Two of these blades make a folding propeller for a camera quadcopter, turning anticlockwise seen from above.

- Propeller diameter 381 mm; pitch about 140 mm per turn.
- Each blade pivots 23 mm from the shaft on an upright boss of 5.92 mm diameter, in a gap 4.7 mm high between two hub plates.
- A stop bar in that gap, 10 mm wide across the hub and 3 mm thick, with fully rounded ends, has its face 8.5 mm from the pivot on the shaft side. The blade must swing at least 90° each way before meeting it.
- A ring-shaped spring of 11 mm outside diameter presses on the root from below.
- Lift: 11.5 N per blade at about 7,000 rpm.
- Blades must match closely in weight and shape.
- Outdoor use. 800 a year.

Matching twisted blades, 800 times a year, point to a mould. Glass-filled nylon, PA6-GF30, is stiff enough and tough when a blade meets grass.

The root is a disc of 16 mm diameter, so its 8 mm radius passes the stop with 0.5 mm to spare. Straight flanks beyond it meet the stop after about 97°. It is 4.5 mm thick, 0.2 less than the gap, and its bore is 6 mm. A blade of roughly 10.8 g, centred 78 mm from the shaft, pulls with about 450 N at 7,000 rpm. Beside the bore that is 10 MPa on 45 mm², and 17 MPa on the boss.

Twist falls from 21° near the root to 6.5° at the tip, which holds the pitch near 140 mm over the outer blade. Thickness runs from 3.2 to 1.0 mm. The nose is round. The trailing edge stays 0.85 mm thick, so that the mould fills, and bevels to 0.3 only in its last 0.8 mm.

The model, in CadQuery:

```python
"""Blade CCW. The origin lies on the pivot's axis, 23 mm out from the shaft's, at half the root's height; x runs out to the tip and z up."""

import math
import cadquery as cq

LEAD_IN = 0.3
PROP_D = 381
BLADE_X, ROOT_D, ROOT_T, NECK_L = 23, 16, 4.5, 6
BOSS_D = 6
BLADE_CAMBER = 0.04
BLADE_NOSE = 0.6  # the round nose, as a share of the thickness
BLADE_WALL, BLADE_BEVEL, BLADE_LAND = 0.85, 0.8, 0.3  # the trailing edge runs out from the thinnest wall that fills the mould
BLADE_ROWS = ((28, 11, -21, 21, 3.2), (51, 11.5, -20.5, 17, 2.7), (74, 11, -18.5, 13, 2.3), (97, 9.5, -16, 10.5, 1.9),
              (120, 7.5, -12.5, 9, 1.6), (144, 5, -8, 7.5, 1.3), (PROP_D / 2 - BLADE_X, 1, -3, 6.5, 1.0))
AEROFOIL = ((0, 0), (0.07, 0.6), (0.2, 0.95), (0.36, 0.98), (0.56, 0.78), (0.78, 0.42), (1, 0))

NECK_ROW = (NECK_L, ROOT_D / 2, -ROOT_D / 2, 0, ROOT_T)


def camber_point(row, share, hand):
    """The point of a section's mean line at that share of its chord. hand 1 turns anticlockwise from above."""
    x, lead, trail, angle, _ = row
    y = lead + (trail - lead) * share
    arch = BLADE_CAMBER * (lead - trail) * 4 * share * (1 - share) if angle else 0
    return cq.Vector(x, hand * y, (y - lead / 3) * math.tan(math.radians(angle)) + arch)


def blade_section(row, hand):
    """Upper side, trailing edge, lower side and nose; the neck is a plain rectangle."""
    _, lead, trail, angle, thick = row
    nose, wall, land = (BLADE_NOSE * thick, BLADE_WALL, BLADE_LAND) if angle else (thick, thick, thick)
    start, end = nose / 2 / (lead - trail) if angle else 0, 1 - BLADE_BEVEL / (lead - trail)

    def half(s, t):
        return (t * thick + (1 - t) * (nose if s < 0.3 else wall)) / 2

    upper, lower = (
        [camber_point(row, start + s * (end - start), hand) + cq.Vector(0, 0, side * half(s, t)) for s, t in AEROFOIL]
        for side in (1, -1)
    )
    shares = [s for s, _ in AEROFOIL]
    top = cq.Edge.makeSpline(upper, parameters=shares)
    bottom = cq.Edge.makeSpline(lower[::-1], parameters=[1 - s for s in shares[::-1]])
    edge = [upper[-1], *(camber_point(row, 1, hand) + cq.Vector(0, 0, side * land / 2) for side in (1, -1)), lower[-1]]
    if angle:
        front = cq.Edge.makeSpline(
            [lower[0], camber_point(row, 0, hand), upper[0]],
            tangents=[bottom.tangentAt(1), cq.Vector(0, 0, 1), top.tangentAt(0)],
        )
    else:
        front = cq.Edge.makeLine(lower[0], upper[0])
    trailing = [cq.Edge.makeLine(a, b) for a, b in zip(edge, edge[1:])]
    return cq.Wire.assembleEdges([top, *trailing, bottom, front])


hand = 1

root = (
    cq.Workplane("XY")
    .circle(ROOT_D / 2)
    .extrude(ROOT_T / 2, both=True)
    .union(cq.Workplane("XY").box(NECK_L, ROOT_D, ROOT_T, centered=(False, True, True)))
    .faces(">Z")
    .workplane(origin=(0, 0, 0))
    .hole(BOSS_D)
    .faces("<Z")
    .edges("%CIRCLE")
    .edges(cq.selectors.RadiusNthSelector(0))
    .chamfer(LEAD_IN)
)

neck = cq.Solid.makeLoft([blade_section(row, hand) for row in (NECK_ROW, BLADE_ROWS[0])])
blade = cq.Solid.makeLoft([blade_section(row, hand) for row in BLADE_ROWS])

result = root.union(cq.Workplane(obj=neck)).union(cq.Workplane(obj=blade))
```
